A laboratory clamp grips glass between two hinged arms. This one stays fixed to the clamp's stud and carries the hinge and the closing bolt.

Measured from the pivot axis, with "ahead" toward the glass:
- Stud: plain, 6 mm, parallel to the arm, its axis 7.8 mm to the outer side. It runs from the pivot to 17 mm behind, where the arm must end. It transmits 1 N m.
- Pivot pin: 4 mm. The other arm's ears, 5.6 mm over their outsides, swing inside this arm.
- Bolt: 19 mm ahead, with a 4.2 mm square neck and a 9 mm head on the outer side. It must not turn, but must lean along the arm. It pulls 625 N.
- Glass: 12 to 40 mm. A 14 mm tube lies 51 mm ahead, on the stud's axis, and pushes with up to 114 N; the widest glass may push with 180 N. A soft cover 1.4 mm thick lies between.

Wiped with water and ethanol. Yearly need: 20,000.

At 114 N on the glass, a flat strip of 1.2 mm steel 21 mm wide would reach about 720 MPa at the bolt. I therefore press a round-backed channel from 1.2 mm HC500LA and run it into the jaw plate as a rib. Nickel plating keeps the steel from rusting.

The widest glass settles the steel. The rib runs out about 44 mm ahead; of the 180 N, about 156 N presses on the front flank 15 mm farther out and bends the plain plate to about 460 MPa. S355 yields at 355 MPa, so the jaw would stay bent; HC500LA yields at 500 MPa or more.

The channel is 6 mm wide inside at the pivot, which leaves 0.2 mm on each side of the other arm's ears. Behind the ears, 1.2 mm slits free the tail's lips, so they can be closed round the stud without drawing the ears in. The closed lips alone could let the plain stud turn under 1 N m, so it is then spot-welded to the arm both ahead of the slits and behind them.

The bolt hole is 4.1 mm across the arm, tight on the square neck, and 5.2 mm along it, so the bolt can lean.

The jaw is a V with a 7.4 mm inside radius. Under the cover this becomes 6 mm, so 12 mm glass still touches both flanks. They slope 35° and 15°, leaning the V 10° to suit the 8.8° between the arm and the line from pivot to burette.

CAD program (CadQuery, mm):

```python
"""Fixed arm. The tail leaves the press open, and is closed round the stud."""

from math import cos, pi, radians, sin
import cadquery as cq

M6 = 6
SHEET, BOLT_X, STUD_Y = 1.2, -19, 7.8  # sheet of HC500LA: the widest glass bends the plain jaw plate to about 460 MPa
FIXED_R = M6 / 2 + SHEET
RIB = (14.2, 3.8)  # runs on into the jaw plate and stiffens its neck
FIXED_WAIST, HEAD_SEAT, TAIL = (12.8, RIB[1]), (13.2, 5), (STUD_Y + FIXED_R, FIXED_R)
FIXED = dict(ear_r=5.2, edge=[(-41, 8.8), (-35, 7.1), (-21, 4.5), (-13, 4.2)],
             rows=[(-50, RIB), (-39.5, RIB), (-30, FIXED_WAIST), (BOLT_X - 3, HEAD_SEAT), (BOLT_X + 3, HEAD_SEAT), (-10, TAIL), (25, TAIL)])
BLEND_R, NOTCH_R, NECK_R, FLARE, FLARE_X = 3, 0.6, 1.2, 2.5, -34
ARM_BOTTOM, ARM_TOP = -10, 20  # the room that an arm is formed in
TAIL_END, TAIL_SLIT, TAIL_WRAP = 17, 1.2, 87
JAW_APEX, JAW_R, ROOT_SLOPE, TIP_SLOPE, FLANK = (-51, 17), 8, 35, 15, 17  # middle of the sheet
TIP_X, ROOT_X, JAW_WIDTH, JAW_CORNER_R = -61.5, -40, 21, 2
PIVOT_HOLE_D = 4.2
BOLT_HOLE = (5.2, 4.1)  # tight on two flats, and long, so that the bolt can lean with the moving arm


def rounded_polygon(corners):
    """A sketch from (x, y, corner radius)."""
    outline = cq.Sketch().polygon([(x, y) for x, y, _ in corners + corners[:1]])
    for x, y, r in corners:
        if r:
            outline = outline.reset().vertices(cq.selectors.NearestToPointSelector((x, y, 0))).fillet(r)
    return outline.reset()


def u_section(x, back, r):
    return (
        cq.Workplane("YZ", origin=(x, 0, 0))
        .moveTo(back - r, r)
        .lineTo(ARM_BOTTOM, r)
        .lineTo(ARM_BOTTOM, -r)
        .lineTo(back - r, -r)
        .threePointArc((back, 0), (back - r, r))
        .close()
    )


def channel(rows, inset):
    """The room under a channel's outer face, or under a face that lies inset from it."""
    blend = [(k / 8, (1 - cos(pi * k / 8)) / 2) for k in range(9)]
    room = cq.Workplane("XY")
    for (x0, first), (x1, last) in zip(rows, rows[1:]):
        sections = [u_section(x0 + (x1 - x0) * along, *(a + (b - a) * share - inset for a, b in zip(first, last))) for along, share in blend]
        if first == last:
            room = room.union(sections[0].extrude(x1 - x0))
        else:
            room = room.union(cq.Solid.makeLoft([section.val() for section in sections]))
    return room


def jaw_room(above):
    """The room under a face that lies so far above the middle of the jaw's sheet."""
    apex = (JAW_APEX[0], JAW_APEX[1] + above)
    ends = []
    for slope, way in ((radians(TIP_SLOPE), -1), (radians(ROOT_SLOPE), 1)):
        x = JAW_APEX[0] + way * (JAW_R + above) * sin(slope)
        y = JAW_APEX[1] - JAW_R + (JAW_R + above) * cos(slope)
        ends.append(((x, y), (x + way * FLANK * cos(slope), y - FLANK * sin(slope))))
    (front, tip), (rear, root) = ends
    return (
        cq.Workplane("XY")
        .moveTo(*front)
        .threePointArc(apex, rear)
        .lineTo(*root)
        .lineTo(root[0], ARM_BOTTOM)
        .lineTo(tip[0], ARM_BOTTOM)
        .lineTo(*tip)
        .close()
        .extrude(JAW_WIDTH, both=True)
    )


def arm_form(rows, inset, neck_r):
    """Channel and jaw in one, inset from the arm's outer face and blended at the neck."""
    above, slope = SHEET / 2 - inset, radians(ROOT_SLOPE)

    def on_flank(p):
        """Whether a point lies on the jaw's rear flank, away from its sides."""
        height = (p.x - JAW_APEX[0]) * sin(slope) + (p.y - JAW_APEX[1] + JAW_R) * cos(slope)
        return abs(p.z) < JAW_WIDTH / 2 and abs(height - JAW_R - above) < 0.01

    return (
        channel(rows, inset)
        .union(jaw_room(above))
        .edges()
        .filter(lambda e: on_flank(e.startPoint()) and on_flank(e.endPoint()))
        .fillet(neck_r)
    )


def pressing(arm, tail):
    """An arm as formed and trimmed, without its holes."""
    neck, ear_r, edge = RIB[1] + 0.2, arm["ear_r"], arm["edge"]
    shell = arm_form(arm["rows"], 0, NECK_R).cut(arm_form(arm["rows"], SHEET, NECK_R + SHEET))

    # flanges and ears
    outline = rounded_polygon([(TIP_X - 1, ARM_TOP, 0), (TIP_X - 1, edge[0][1], 0), (*edge[0], 0), *[(*p, BLEND_R) for p in edge[1:]],
                               (-ear_r, edge[-1][1], NOTCH_R), (-ear_r, 0, 0), (ear_r, 0, 0), *tail])
    ears = cq.Workplane("XY").moveTo(-ear_r, 0).threePointArc((0, -ear_r), (ear_r, 0)).close().extrude(JAW_WIDTH, both=True)
    flanges = cq.Workplane("XY").placeSketch(outline).extrude(JAW_WIDTH, both=True).union(ears)

    # jaw plate, and its flare into the neck
    half = [(TIP_X, JAW_WIDTH / 2, JAW_CORNER_R), (ROOT_X, JAW_WIDTH / 2, NOTCH_R), (ROOT_X, neck + FLARE, JAW_CORNER_R),
            (FLARE_X, neck, 0), (FLARE_X + 5, neck, 0), (FLARE_X + 6, 2 * neck, 0), (TAIL_END + 1, 2 * neck, 0)]
    outline = rounded_polygon([(x, -z, r) for x, z, r in half] + half[::-1])
    plate = cq.Workplane("XZ").placeSketch(outline).extrude(ARM_TOP, both=True)

    return shell.intersect(flanges).intersect(plate)


closed = True

tail_x, slit_y, slit_r = FIXED["ear_r"] + TAIL_SLIT, STUD_Y + NOTCH_R, TAIL_SLIT / 2 - 0.1
lip_y = STUD_Y if closed else STUD_Y - radians(TAIL_WRAP) * (M6 + SHEET) / 2
fixed = pressing(FIXED, [(FIXED["ear_r"], slit_y, slit_r), (tail_x, slit_y, slit_r), (tail_x, lip_y, 0), (TAIL_END, lip_y, 0), (TAIL_END, ARM_TOP, 0)])
fixed = fixed.cut(cq.Workplane("XY").cylinder(4 * FIXED_R, PIVOT_HOLE_D / 2))
fixed = fixed.cut(cq.Workplane("XZ", origin=(BOLT_X, 0, 0)).rect(*BOLT_HOLE).extrude(-ARM_TOP).edges("|Y").fillet(NOTCH_R))
if closed:
    for side in (-1, 1):
        lip = (
            cq.Workplane("XZ", origin=(0, STUD_Y, 0))
            .moveTo((tail_x + TAIL_END) / 2, side * (M6 + SHEET) / 2)
            .rect(TAIL_END - tail_x, SHEET)
            .revolve(TAIL_WRAP, (0, 0, 0), (side, 0, 0))
        )
        fixed = fixed.union(lip)

result = fixed
```
